Please design the last gear of a wheel drive. It sits on the steel axle that carries a robot vacuum's wheel and passes it up to 0.3 N m, at 90 rpm.

Heights run from the motor's mounting face. The axle is 5.96 mm across with two flats 4 mm apart from 2.1 to 7.1 mm. Below that it is round, with a collar 7.2 mm across that ends at 1.9 mm; above it steps down to 3.96 mm. The stub turns in a bush 8 mm outside whose face is at 7.4 mm. The boss that holds the bush is set back to 8.0 mm.

The driving pinion is PA6, 12 teeth, module 0.8, 20 degrees, shift +0.3, from 2.1 to 7.4 mm high, 22.4 mm from the axle. A larger wheel on the pinion's shaft starts at 7.4 mm and reaches to 6.4 mm from the axle's centre. Yearly need: 200,000.

At 22.4 mm centres and module 0.8 the pair has 56 teeth, so this gear has 44, with a shift of -0.3 against the pinion's +0.3. It fills the flats' length, 2.1 to 7.1 mm, and stays 0.3 mm under the wheel that passes above.

The bore is 5.91 mm with flats 4 mm apart, a light press on the axle. Each flat is 4.4 mm wide. At 0.3 N m the pressure at their edges is 300 / (2 x 5 x 2.2² / 3) = 19 MPa, and acetal stands that without a metal insert. The teeth carry 0.3 / 0.0176 = 17 N.

I mould it with a 1.6 mm web between rim and hub, so that thick sections don't sink and pull the teeth out of round. The hub is 11 mm across, wider than the 8 mm bush above it. That leaves a ring for the gate outside the bush, where the set-back boss gives its stub room to turn.

The part in FreeCAD (millimetres):

```python
"""Axle gear."""

import math
import FreeCAD as App
import Part
from FreeCAD import Vector

WHEEL_STAGES = [(0.5, 12, 46), (0.6, 12, 52), (0.8, 12, 44)]  # module, driving and driven teeth
SHIFT, BACKLASH = 0.3, 0.12  # in modules
AXLE_D = 5.96
AXLE_FLATS = 4
AXLE_STEPS = (-13.5, -4.7, 2.1, 7.1, 10.9)  # wheel's end, journal from, gear from, gear to, far end
AXLE_HUB = 11  # the axle gear is gated on its hub, outside the bush


def sin(a):
    return math.sin(math.radians(a))


def cos(a):
    return math.cos(math.radians(a))


def ring(d, bore, z0, z1):
    outer = Part.makeCylinder(d / 2, z1 - z0, Vector(0, 0, z0))
    return outer.cut(Part.makeCylinder(bore / 2, z1 - z0, Vector(0, 0, z0)))


def tip_radius(module, count, shift):
    return module * (count / 2 + 1 + shift)


def teeth(module, count, driven):
    """An involute outline, 20 degrees. A driving gear has a tooth on +x, a driven one a gap on -x."""
    shift = -SHIFT if driven else SHIFT
    pitch = module * count / 2
    base, tip, root = pitch * cos(20), tip_radius(module, count, shift), pitch - module * (1.25 - shift)

    def involute(r):
        return math.sqrt((r / base) ** 2 - 1) - math.acos(base / r)

    def half(r):
        return math.degrees((math.pi / 2 + 2 * shift * math.tan(math.radians(20)) - BACKLASH / 2) / count
                            + involute(pitch) - involute(max(r, base)))

    def at(r, a):
        return Vector(r * cos(a), r * sin(a), 0)

    foot = max(base, root)
    flank = (foot, (foot + tip) / 2, tip)
    edges = []
    for k in range(count):
        a = (k + 0.5) * 360 / count + 180 if driven else k * 360 / count
        rising = [at(r, a - half(r)) for r in flank]
        falling = [at(r, a + half(r)) for r in reversed(flank)]
        if root < base:
            edges.append(Part.LineSegment(at(root, a - half(root)), rising[0]).toShape())
        edges.append(Part.Arc(*rising).toShape())
        edges.append(Part.LineSegment(rising[-1], falling[0]).toShape())
        edges.append(Part.Arc(*falling).toShape())
        if root < base:
            edges.append(Part.LineSegment(falling[-1], at(root, a + half(root))).toShape())
        edges.append(Part.LineSegment(at(root, a + half(root)), at(root, a + 360 / count - half(root))).toShape())
    return Part.Face(Part.Wire(edges))


def gear_wheel(stage, z0, z1, hub):
    """The driven wheel of a stage: a toothed rim on a thinner web."""
    module, _, count = stage
    wheel = teeth(module, count, True).extrude(Vector(0, 0, z1 - z0)).translated(Vector(0, 0, z0))
    dish = module * (count - 3.1) - 3
    wheel = wheel.cut(ring(dish, hub, z0, (z0 + z1) / 2 - 0.8))
    return wheel.cut(ring(dish, hub, (z0 + z1) / 2 + 0.8, z1))


def keyed(d, flats, z0, z1):
    bar = Part.makeCylinder(d / 2, z1 - z0, Vector(0, 0, z0))
    return bar.common(Part.makeBox(2 * d, flats, z1 - z0, Vector(-d, -flats / 2, z0)))


def make_axle_gear():
    gear = gear_wheel(WHEEL_STAGES[2], *AXLE_STEPS[2:4], AXLE_HUB)
    return gear.cut(keyed(AXLE_D - 0.05, AXLE_FLATS, 0, 10))


result = make_axle_gear()
Part.show(result)
```
